On the left of a robot's forearm a toothed belt drives the wrist's bend joint. A cover must keep water and fingers out of it.

Datum: the bend axis, x forward and y up; z is the distance from the forearm's middle plane.

- Joint face at z = 50, from a step at x = −177 onward; gasket 1.2 mm when squeezed.
- M3 threads at (−143, ±42.5), (−43, ±35) and (40.5, 0).
- The joint's sides lie at y = ±48 at x = −143, ±45.5 at −100, ±41.5 at −60 and ±41 at −25, and close in a round end at x = 45. The outside follows them.
- Reducer on the axis: 70 mm diameter, its screw heads up to z = 59.
- Pulleys at x = 0 and −126, and the belt between them, reach z = 71.3.
- With the elbow folded onto its stop, the forearm turns in a hollow of the upper arm: nothing may stand further than 81 mm from the forearm's middle line (y = 0, z = 0).
- 300 a year, IP65.

The belt sets the depth. With its outer face at z = 78.4 and a 4 mm wall, the cover stays about 2 mm clear of the pulleys. This deep shell with rounded sides is sand cast in A356, with 1.3° of draft.

The upper arm's hollow limits the outside. The rounded corners stand furthest out at the bend axis, with y = 25.9 at z = 76.7, which is 80.95 mm from the middle line. As drawn that is within the 81 mm, but it leaves nothing for the casting's scatter. Each casting is therefore tried with a template of 80.9 mm radius before it is painted, and ground back where it stands proud.

The reducer nearly fills the narrow front end, where a cast wall could touch it. After casting, the inside is therefore bored to 71.5 mm from the joint face, 8.6 mm deep. That leaves 0.75 mm round the reducer and over its screw heads, whatever the casting's scatter.

The joint face is milled flat for the gasket, and a 0.6 mm seam at the step lets the cover seat freely. Five screws follow the rim, the last on the nose. Their heads stand in 6 mm recesses over 3.5 mm of metal, and every recess runs out to the rim.

The model, in FreeCAD:

```python
"""Forearm belt cover.

The origin lies on the forearm's middle line, abreast of the elbow axis, so the bend axis is at x = 365.
The cover lies on the side of -z, over the forearm's joint face at z = -50.
"""

import math
import FreeCAD as App
import Part
from FreeCAD import Vector

FOREARM = 365
FOREARM_LEFT_SKIN = ((114, -45, 45, 45, 2), (132, -49, 49, 49, 2), (150, -53, 53, 53, 2), (185, -53, 53, 62 * 1.08, 3),
                     (222, -53, 53, 67 * 1.17, 3.2), (265, -51, 51, 67 * 1.17, 3.1), (305, -46, 46, 67 * 1.17, 3.3),
                     (340, -43, 43, 67 * 1.17, 4.8), (412, -42.5, 42.5, 67 * 1.17, 5))
SKIN_END = 47  # length over which that end is rounded off
DRAFT = 1.3  # degrees, on all cast faces
SLOPE = math.tan(math.radians(DRAFT))
CLEARANCE = 3.4
COUNTERBORE = 6
GASKET_GAP = 1.2
COVER_WALL, COVER_SEAM, COVER_PLAY = 4, 0.6, 0.75
GEAR5_OD, GEAR5_M = 70, 3
CUP_FLOOR = 9
SUPPORT5_SEAT = 47
LEVEL, STEP = 50, 188
SCREWS = ((222, 42.5), (222, -42.5), (322, 35), (322, -35), (405.5, 0))
NOTCHES = (90, -90, 85, -85, 0)
COVER_FLOOR, RECESS_WALL = 3.5, 3  # under and round the heads of their screws
NOTCH_RUN = 16


def slot(r, z):
    return Part.Wire([
        Part.LineSegment(Vector(0, -r, z), Vector(NOTCH_RUN, -r, z)).toShape(),
        Part.Arc(Vector(NOTCH_RUN, -r, z), Vector(NOTCH_RUN + r, 0, z), Vector(NOTCH_RUN, r, z)).toShape(),
        Part.LineSegment(Vector(NOTCH_RUN, r, z), Vector(0, r, z)).toShape(),
        Part.Arc(Vector(0, r, z), Vector(-r, 0, z), Vector(0, -r, z)).toShape(),
    ])


def tongue(point, angle, d, z0, z1, slope=0):
    """Round at the point and running out at that angle."""
    if slope:
        solid = Part.makeLoft([slot(d / 2, z0), slot(d / 2 + slope * (z1 - z0), z1)], True, True)
    else:
        solid = Part.Face(slot(d / 2, z0)).extrude(Vector(0, 0, z1 - z0))
    solid.Placement = App.Placement(Vector(point[0], point[1], 0), App.Rotation(Vector(0, 0, 1), angle))
    return solid


def over_joint(lift, inset):
    """All that lies over a cover's joint face and past its step, with a drafted end."""
    x, far, high = STEP + inset, STEP + 400, 80
    points = [(x, lift), (far, lift), (far, high), (x + SLOPE * (high - lift), high), (x, lift)]
    profile = Part.makePolygon([Vector(px, -200, LEVEL + pz) for px, pz in points])
    return Part.Face(profile).extrude(Vector(0, 400, 0))


def spline(points, start, end):
    """A cubic curve through the points at parameters 0, 1, 2..., with the given end derivatives."""
    last = len(points) - 1
    bends = [points[1] - points[0] - start]
    bends += [points[k + 1] - points[k] * 2 + points[k - 1] for k in range(1, last)]
    bends.append(end - points[last] + points[last - 1])
    diagonal = [2.0] + [4.0] * (last - 1) + [2.0]
    for k in range(1, last + 1):
        bends[k] = bends[k] - bends[k - 1] * (1 / diagonal[k - 1])
        diagonal[k] -= 1 / diagonal[k - 1]
    bends[last] = bends[last] * (1 / diagonal[last])
    for k in range(last - 1, -1, -1):
        bends[k] = (bends[k] - bends[k + 1]) * (1 / diagonal[k])
    poles = [points[0], points[0] + start * (1 / 3)]
    poles += [points[k] - bends[k] for k in range(1, last)]
    poles += [points[last] - end * (1 / 3), points[last]]
    curve = Part.BSplineCurve()
    curve.buildFromPolesMultsKnots(poles, [4] + [1] * (last - 1) + [4], [float(k) for k in range(last + 1)], False, 3)
    return curve.toShape()


def outline(slope, x, y0, y1, half_width, n):
    """The outline across X at x. n: 2 an ellipse, 6 nearly square. Both halves lean in from the parting at z = 0 by slope, the draft."""
    y, half, edges = (y0 + y1) / 2, (y1 - y0) / 2, []
    lean = min(slope * half_width, 0.6 * half)
    turns = [k * math.pi / 400 for k in range(401)]
    rise = [abs(math.sin(t)) ** (2 / n) if 0 < k < 400 else 0 for k, t in enumerate(turns)]
    for high in (half_width, -half_width):
        fine = [Vector(x, y + (half - lean * r) * math.copysign(abs(math.cos(t)) ** (2 / n), math.cos(t)), high * r) for t, r in zip(turns, rise)]
        run = [0]
        for a, b in zip(fine, fine[1:]):
            run.append(run[-1] + (b - a).Length)
        points, i = [fine[0]], 0
        for k in range(1, 16):
            s = run[-1] * k / 16
            while run[i + 1] <= s:
                i += 1
            points.append(fine[i] + (fine[i + 1] - fine[i]) * ((s - run[i]) / (run[i + 1] - run[i])))
        points.append(fine[-1])
        start, end = [Vector(0, -lean, way * high).normalize() * (run[-1] / 16) for way in (1, -1)]
        edges.append(spline(points, start, end))
    return Part.Wire(edges)


def rounded(row, depth):
    """Rows that close an end over depth, as a barrel about Z."""
    x, y0, y1, half_width, n = row
    y, out = (y0 + y1) / 2, []
    for f in (0.12, 0.2, 0.3, 0.4, 0.5, 0.6, 0.7, 0.8, 0.87, 0.93, 0.97, 0.99, 1):
        out.append((x + depth * (1 - math.sqrt(1 - f * f)), y + (y0 - y) * f, y + (y1 - y) * f, half_width * (1 - (1 - f) ** 4 * 1.3), n))
    return out


def even(rows):
    """Rows at even steps, on curves that pass through the given ones and never overshoot them."""
    steps = [math.hypot(b[0] - a[0], max(abs(v - u) for u, v in zip(a[1:4], b[1:4]))) for a, b in zip(rows, rows[1:])]
    rates = [[(v - u) / h for u, v in zip(a, b)] for a, b, h in zip(rows, rows[1:], steps)]
    slopes = [rates[0], *([2 * p * q / (p + q) if p * q > 0 else 0 for p, q in zip(a, b)] for a, b in zip(rates, rates[1:])), rates[-1]]
    out, count = [], min(max(round(sum(steps) / 15), 20), 40)
    for i in range(count):
        s, k = i * sum(steps) / (count - 1), 0
        while k < len(steps) - 1 and s > steps[k]:
            s, k = s - steps[k], k + 1
        t, h = s / steps[k], steps[k]
        out.append([(1 + 2 * t) * (1 - t) ** 2 * a + t * (1 - t) ** 2 * h * p + t * t * (3 - 2 * t) * b + t * t * (t - 1) * h * q
                    for a, b, p, q in zip(rows[k], rows[k + 1], slopes[k], slopes[k + 1])])
    return out


def neighbours(rows):
    return [(rows[max(k - 1, 0)], rows[min(k + 1, len(rows) - 1)]) for k in range(len(rows))]


def lofted(skin, wall=0):
    """A smooth solid along X through a skin's rows; with wall, the room inside it."""
    rows = [(r[0], *(r[i] + way * wall * min(math.hypot(1, (b[i] - a[i]) / (b[0] - a[0])), 1.6) for i, way in ((1, 1), (2, -1), (3, -1))), r[4])
            for r, (a, b) in zip(skin, neighbours(skin))]
    first, *rest = rows[::-1]
    rows = (rounded((first[0] - wall, *first[1:]), wall - SKIN_END) + rest)[::-1]
    rows = even(rows)
    steep = [min(math.hypot(1, max(abs(b[1] - a[1]), abs(b[2] - a[2])) / (b[0] - a[0])), 4) for a, b in neighbours(rows)]
    return Part.makeLoft([outline(SLOPE * s, *r) for r, s in zip(rows, steep)], True, False, False, 8)


def cover_outside():
    return lofted(FOREARM_LEFT_SKIN).common(over_joint(GASKET_GAP, COVER_SEAM))


def cover_room():
    room = lofted(FOREARM_LEFT_SKIN, COVER_WALL).common(over_joint(GASKET_GAP - 1, COVER_SEAM + COVER_WALL))
    wide = COUNTERBORE + 2 * RECESS_WALL
    for point, angle in zip(SCREWS, NOTCHES):
        room = room.cut(tongue(point, angle, wide, LEVEL - 5, LEVEL + 60, SLOPE))
    return room


def cover():
    shell = cover_outside().cut(cover_room())
    seat = LEVEL + GASKET_GAP + COVER_FLOOR
    high = max(row[3] for row in FOREARM_LEFT_SKIN) - LEVEL - COVER_FLOOR

    # screw recesses
    for point, angle in zip(SCREWS, NOTCHES):
        shell = shell.cut(tongue(point, angle, COUNTERBORE, seat, seat + high + 0.2))

    # screw holes
    for x, y in SCREWS:
        shell = shell.cut(Part.makeCylinder(CLEARANCE / 2, COVER_FLOOR + 1.2, Vector(x, y, seat - COVER_FLOOR - 1)))

    # room for the reducer
    rim = LEVEL + GASKET_GAP
    top = SUPPORT5_SEAT + CUP_FLOOR + GEAR5_M
    shell = shell.cut(Part.makeCylinder(GEAR5_OD / 2 + COVER_PLAY, top + COVER_PLAY - rim + 0.2, Vector(FOREARM, 0, rim - 0.2)))

    return shell.mirror(Vector(0, 0, 0), Vector(0, 0, 1))


result = cover()
Part.show(result)
```
